On each side of a spraying drone, a level bar joins the front and rear legs and carries half of the tank. Take its middle as datum.

The legs are 18 mm aluminium tubes, and their axes cross the bar's axis 189.9 mm to each side. Going down, they lean outward from the craft by 18.5 degrees and away from each other by 8 degrees. Bar and legs become one permanent frame. Two tank clamps, bored for 18 mm and 14 mm wide, grip the bar 50 mm to each side of the middle.

The full tank with its batteries weighs 22 kg. In the hardest landing, at 8 g, each clamp presses down with 432 N. The frame is painted and lives in mud and pesticide. We make 400 bars a year.

The clamps ask for an 18 mm round bar and the legs for a weld, so this is 6061-T6 tube, the legs' own kind of metal. It is sawn to 372 mm. Each end is notched to an 18 mm round at the leg's own slant, so that the tube fits closely above and below. At its two sides, where the saw cut ends 4 mm short of the leg's axis, a gap opens to 0.85 mm at the outer surface, and the filler rod closes it.

The wall is 2 mm. A 3 mm hole in the underside, at the middle, lets hot air out while the second end is welded. That is also the weakest section away from the welds. If the legs gave no help against bending, the clamps would load it with 432 N x 140 mm = 60 N m, and over 300 mm³ that is 200 MPa, below the 240 MPa at which T6 yields. The welded ends take a share, so the real figure is lower.

Beside the welds the heat leaves a yield of only about 110 MPa. If the legs held the ends quite stiffly, each end would take 432 N x 140 mm x 240/380 = 38 N m, and over the undrilled tube's 363 mm³ that is 105 MPa. The margin there is thin, but an end that yields a little hands its share back to the middle, which can bear the whole 60 N m.

Paint follows after welding. It doesn't reach the inside, and an open 3 mm hole would let mud and pesticide in to the bare metal, so a dab of polyurethane sealant closes it once the paint is dry.

The part in CadQuery (millimetres):

```python
"""Rail. Braces a pair of legs and carries the tank.
The origin is on the ground under the craft's middle, with x outward to this bar, y along it and z up; the bar's middle lies at (168, 0, 199)."""

from math import cos, radians, sin, tan
import cadquery as cq

SOCKET_R = 182
LEG_D = 18
LEG_LEAN = 18.5
LEG_SPLAY = 8
KNEE_Z = 429
BAR_WALL = 2
RAIL_Z = 199
LEG_X = SOCKET_R * cos(radians(60))
LEG_Y = SOCKET_R * sin(radians(60))
LEG_WAY = cq.Vector(tan(radians(LEG_LEAN)), -tan(radians(LEG_SPLAY)), -1)  # of the near right leg, a millimetre down


def bore(d, at, way, depth):
    """A round cutter for a hole, from a point along a direction."""
    return cq.Workplane(cq.Plane(origin=at, normal=way)).circle(d / 2).extrude(depth)


def on_leg(z, sx=1, sy=-1):
    """The point at a height on the axis of the leg in that corner."""
    return cq.Vector(sx * (LEG_X + LEG_WAY.x * (KNEE_Z - z)), sy * (LEG_Y - LEG_WAY.y * (KNEE_Z - z)), z)


RAIL_X = on_leg(RAIL_Z).x
RAIL_HALF, RAIL_VENT = -on_leg(RAIL_Z).y - 4, 3
RAIL_NOTCHES = [(on_leg(RAIL_Z + 20, 1, sy), on_leg(RAIL_Z - 20, 1, sy)) for sy in (-1, 1)]

rail = (
    cq.Workplane("XZ", origin=(RAIL_X, 0, RAIL_Z))
    .circle(LEG_D / 2)
    .circle(LEG_D / 2 - BAR_WALL)
    .extrude(RAIL_HALF, both=True)
)
for top, foot in RAIL_NOTCHES:
    rail = rail.cut(bore(LEG_D, top, foot - top, (foot - top).Length))
rail = rail.cut(bore(RAIL_VENT, (RAIL_X, 0, RAIL_Z), (0, 0, -1), LEG_D))  # vents the weld; closed with sealant after painting

result = rail
```
